A motor driver board rides on the side of a moving camera head, in an upright housing of two halves. This is the half that carries the board and bolts to the head. Measured from the middle of its lower end, the head's bracket has M4 threads at -33 and 27 mm across, 69 mm up. The board is 72 x 96 mm and stands on 8 mm standoffs at ±31 mm across, 45 and 131 mm up, with room for sockets and leads below it. End plates of 90 x 40 mm close both halves, with M3 screws 40.5 mm either side of the middle and 15.5 mm from the parting plane. It gets knocked in transport; 60 a year.

The end screws need solid metal in the corners at both ends, and the rest can be thin. An extruded channel gives both at once: 2 mm walls with a 7.5 mm square boss along each corner, sawn to length and tapped M3, 8 mm deep, at each end. A folded sheet would need separate nuts there. Sixty lengths are only 8.5 m of profile, so one short press run lasts for years.

The half is 90 mm wide and 20 mm deep, flush with the end plates. The standoffs hold the board 0.5 mm in front of the bosses, where 86 mm are free between the walls, so it has 7 mm a side. At 141 mm it ends 5 mm above the board and leaves 40 mm below for the sockets and their leads.

The back wall has four 4.2 mm holes for pressed-in standoffs and two of 4.5 mm for the bracket's screws, which are driven from inside before the board goes in. Black anodising finishes it.

The model, in build123d:

```python
"""Head box."""

from dataclasses import dataclass
from build123d import *

UP = (0, 0, 1)
DOWN = (0, 0, -1)
FRONT = (0, -1, 0)
PITCH = {3: 0.5, 4: 0.7, 5: 0.8, 6: 1, 8: 1.25, 10: 1.5}
CLEAR = {3: 3.4, 4: 4.5, 5: 5.5, 6: 6.6, 8: 8.4, 10: 11}
CLINCH_HOLE = 4.2  # for M3 clinch nuts and standoffs
BOARD_EDGE = 5
HEAD_BOARD_SIZE, HEAD_BOARD_Z = (72, 96), 88
TILT_Z = 238
SIDE_BLOCK_DROP = 48
BOX_SCREW_Y = 30
HEAD_BOX_W, HEAD_BOX_T, HEAD_BOX_H, HEAD_BOX_WALL, HEAD_BOX_Y, HEAD_BOX_Z = 90, 40, 141, 2, -3, 121
HEAD_BOX_SCREW = (40.5, 15.5)


@dataclass(frozen=True)
class Drilling:
    """A hole from its mouth along a way. A tapped one has its thread's diameter and depth."""
    at: tuple
    way: tuple
    d: float
    depth: float
    blind: bool = False
    pitch: float = 0
    ream: bool = False
    sink: float = 0
    recess: tuple = (0, 0)

    @property
    def core(self):
        """Diameter and depth of the drill that goes before a tap or a reamer."""
        if self.ream and self.d <= 20:
            return round(self.d - 0.2, 1), self.depth + 0.6 * self.blind
        return round(self.d - self.pitch + 0.01, 1), self.depth + 2 * self.pitch * self.blind

    @property
    def pointed(self):
        """A small blind hole ends in the drill's point."""
        return self.blind and self.d < 10 and not self.pitch


def spots(way, *points):
    return [(point, way) for point in points]


def drilled(d, depth, places, **more):
    return [Drilling(point, way, d, depth, **more) for point, way in places]


def tapped(m, depth, places, blind=True, pitch=None):
    return drilled(m, depth, places, blind=blind, pitch=pitch or PITCH[m])


HIGH = (Align.CENTER, Align.CENTER, Align.MAX)


def holes(table):
    """Cuts a table of holes, by their purpose, into the part that is being built."""
    for hole in (hole for row in table.values() for hole in row):
        with Locations(Plane(hole.at, z_dir=-Vector(hole.way))):
            Cylinder(hole.d / 2, hole.depth + (0 if hole.blind else 0.5), align=HIGH, mode=Mode.SUBTRACT)
            if hole.core[1] > hole.depth:
                Cylinder(hole.core[0] / 2, hole.core[1], align=HIGH, mode=Mode.SUBTRACT)
            if hole.pointed:
                with Locations((0, 0, -hole.core[1])):
                    Cone(0, hole.core[0] / 2, 0.3 * hole.core[0], align=HIGH, mode=Mode.SUBTRACT)
            if hole.recess[0]:
                Cylinder(hole.recess[0] / 2, hole.recess[1], align=HIGH, mode=Mode.SUBTRACT)
            if hole.sink:
                Cone(hole.d / 2, hole.sink / 2, (hole.sink - hole.d) / 2, align=HIGH, mode=Mode.SUBTRACT)


def board_holes(size):
    return [(x * (size[0] / 2 - BOARD_EDGE), y * (size[1] / 2 - BOARD_EDGE)) for x in (-1, 1) for y in (-1, 1)]


SHELL_ENDS = tapped(3, 8, [((s * HEAD_BOX_SCREW[0], HEAD_BOX_SCREW[1], z), way) for s in (-1, 1) for z, way in [(0, UP), (HEAD_BOX_H, DOWN)]])
HEAD_BOX_HOLES = {"ends": SHELL_ENDS,
                  "bracket": drilled(CLEAR[4], HEAD_BOX_WALL, spots(FRONT, *[(HEAD_BOX_Y + x, HEAD_BOX_T / 2, TILT_Z - SIDE_BLOCK_DROP - HEAD_BOX_Z)
                          for x in (-BOX_SCREW_Y, BOX_SCREW_Y)])),
                  "standoffs": drilled(CLINCH_HOLE, HEAD_BOX_WALL,
                                       spots(FRONT, *[(x, HEAD_BOX_T / 2, HEAD_BOARD_Z + z) for x, z in board_holes(HEAD_BOARD_SIZE)]))}
table = HEAD_BOX_HOLES

with BuildPart() as shell:
    with BuildSketch() as section:
        RectangleRounded(HEAD_BOX_W, HEAD_BOX_T, 3)
        RectangleRounded(HEAD_BOX_W - 2 * HEAD_BOX_WALL, HEAD_BOX_T - 15, 1, mode=Mode.SUBTRACT)
        RectangleRounded(HEAD_BOX_W - 15, HEAD_BOX_T - 2 * HEAD_BOX_WALL, 1, mode=Mode.SUBTRACT)
        Rectangle(HEAD_BOX_W, HEAD_BOX_T, align=(Align.CENTER, Align.MAX), mode=Mode.SUBTRACT)
        fillet(section.vertices().group_by(Axis.Y)[0], 0.5)
    extrude(amount=HEAD_BOX_H)
    holes(table)

result = shell.part
```
